The tailplane of a drone is open at the back where its two elevators sit, and a wall is needed there to close it and hold the upper and lower skins apart. The elevators' common hinge axis and the aircraft's centreline are the datum: the elevators' noses reach 8.4 mm ahead of the hinge, the tail's ribs end 16 mm ahead of it, and the skins there leave about 18 mm between them. Hinge ribs stand 431 mm out on each side, and three hinge lugs, 4.4 mm wide and 8 mm high, pass through at the centre and 211 mm either side. Air pressure reaches 680 Pa, with some rain; 50 a year.

The hinge loads go through the lugs into the ribs, so this wall only ties two skins together over a long span. Rigid foam is light, and its edges give each skin a 4 mm wide bond. Laser cutting makes it from flat sheet.

It is 860 mm long, which leaves 1 mm to the hinge rib at each end, and about 18 mm high. The chord is constant, so the strip is a plain rectangle. At 4 mm thick it fills the space from 16 to 12 mm ahead of the hinge, leaving about 3.6 mm to the elevators' noses.

Each lug has a window of 5 x 8.3 mm, just large enough to slide the strip on from behind. Almost 5 mm of foam stays above and below each window, so neither skin loses its bond there.

The part in build123d (millimetres):

```python
"""Tail web, laid flat: x runs along the span from the aircraft's centreline, y up from the hinge axis, and z aft from the front face, which stands 16 ahead of the hinge axis."""

from build123d import *

TIP_X, KINK_X = 1981, 920
ROOT_LEAD, ROOT_TRAIL = 102, -204
TIP_LEAD, TIP_TRAIL = 50, -102
FOIL_ALONG = (0, 0.002, 0.25, 0.62, 1)  # poles of a section, as shares of its chord
WING_FOIL = {1: (0, 0.07, 0.145, 0.075, 0), -1: (0, 0.06, 0.093, 0.033, 0)}  # cambered, 15% thick
TAIL_FOIL = {1: (0, 0.055, 0.095, 0.05, 0), -1: (0, 0.055, 0.095, 0.05, 0)}  # symmetric, 12% thick
FOIL_INWARD = ((0.8, 0.85), (0.8, 0.3), (0.8, 1.5), (0, 1), (0, 0.85))  # how each pole moves aft and in for a wall of 1
SKIN = 1
WEB_T = 4
WEB_AHEAD = 12  # cove web ahead of a hinge line
HINGE_LUG_W = 4.4
TAIL_LEAD = -985
TAIL_TRAIL = -1185
ELEVATOR_Y, ELEVATOR_X = -1111, (2.5, 430)
ELEVATOR_LINK_X = 225
CUT = Mode.SUBTRACT
Y = Vector(0, 1, 0)
BOTH = (-1, 1)


def divide(poles, t):
    """The poles of a Bezier curve before and after t."""
    before, after = [], []
    while poles:
        before, after = [*before, poles[0]], [poles[-1], *after]
        poles = [a + (b - a) * t for a, b in zip(poles, poles[1:])]
    return before, after


def point(poles, t):
    return divide(poles, t)[1][0]


def where(poles, way, value, low=0.0, high=1.0):
    """The t at which a curve reaches value along way."""
    rising = point(poles, high).dot(way) > point(poles, low).dot(way)
    for _ in range(30):
        middle = (low + high) / 2
        low, high = (middle, high) if (point(poles, middle).dot(way) < value) == rising else (low, middle)
    return low


def wing_edges(x):
    """Leading and trailing edge at x."""
    share = max(x - KINK_X, 0) / (TIP_X - KINK_X)
    return ROOT_LEAD + (TIP_LEAD - ROOT_LEAD) * share, ROOT_TRAIL + (TIP_TRAIL - ROOT_TRAIL) * share


def foil(x, side, wall=0, edges=None, shape=WING_FOIL, nose=0, tail=0, depth=1, blunt=0):
    """The upper (1) or lower (-1) curve of a section, a wall inside the skin."""
    lead, trail = edges or wing_edges(x)
    chord, drawn, lift = lead - trail, (nose, nose, 0, 0, tail), (0, 0, 0, 0, blunt)
    return [Vector(x, lead - along * chord + out - wall * aft, side * (high * chord * depth + up - wall * inward))
            for along, high, (aft, inward), out, up in zip(FOIL_ALONG, shape[side], FOIL_INWARD, drawn, lift)]


def height(poles, y):
    return point(poles, where(poles, Y, y)).Z


TAIL = dict(edges=(TAIL_LEAD, TAIL_TRAIL), shape=TAIL_FOIL)
ELEVATOR_LUG_X = ELEVATOR_LINK_X - 14
TAIL_WEB_FRONT = ELEVATOR_Y + WEB_AHEAD + WEB_T


def web(ends, lugs):
    """The foam strip that closes a cove, bonded to both skins. Ends are (along, bottom, top); the hinge lugs pass through it."""
    with BuildPart() as strip:
        with BuildSketch():
            (a, low_a, high_a), (b, low_b, high_b) = ends
            Polygon((a, low_a), (b, low_b), (b, high_b), (a, high_a), align=None)
            with Locations(*((x, 0) for x in lugs)):
                Rectangle(HINGE_LUG_W + 0.6, 8.3, mode=CUT)
        extrude(amount=WEB_T)
    return strip.part


def web_end(along, x, y, z, **form):
    return along, *(height(foil(x, side, SKIN, **form), y) - z for side in (-1, 1))


ends = [web_end(side * ELEVATOR_X[1], 0, TAIL_WEB_FRONT - WEB_T / 2, 0, **TAIL) for side in BOTH]

result = web(ends, (-ELEVATOR_LUG_X, 0, ELEVATOR_LUG_X))
```
